Heat from a 3 W chip has to cross a gap to the metal housing of a cable plug, and this part fills it. The chip's top is flat and 12 mm square; centred 1.15 mm above it is a flat metal boss 10.7 mm square. That gap varies with the casting and the solder height, and the chip's solder balls must not be overloaded when the housing is screwed shut. The plug works from 0 to 70 °C, and 200,000 are needed a year.

A varying gap over a soldered chip calls for something soft, so I use filled silicone sheet of 6 W/mK, cut on a steel-rule die. At 1.5 mm thick it is squeezed by 0.35 mm, or 23%, and still touches both faces until the gap has grown by that much. A stiffer or much thicker pad would press harder on the solder balls.

The outline is 10 mm square with 1 mm corners. Squeezed, it spreads to about 11.4 mm if it flows freely, which still lies on the chip; a 12 mm pad would hang over the edges. The heat drop is 0.00115 / (6 x 0.0001) = 1.9 K/W, so about 6 K at 3 W.

The part in CadQuery (millimetres):

```python
"""Thermal pad."""

import cadquery as cq

PAD = 10
PAD_R = 1
PAD_T = 1.5

result = (
    cq.Workplane("XY")
    .rect(PAD, PAD)
    .extrude(PAD_T)
    .edges("|Z")
    .fillet(PAD_R)
)
```
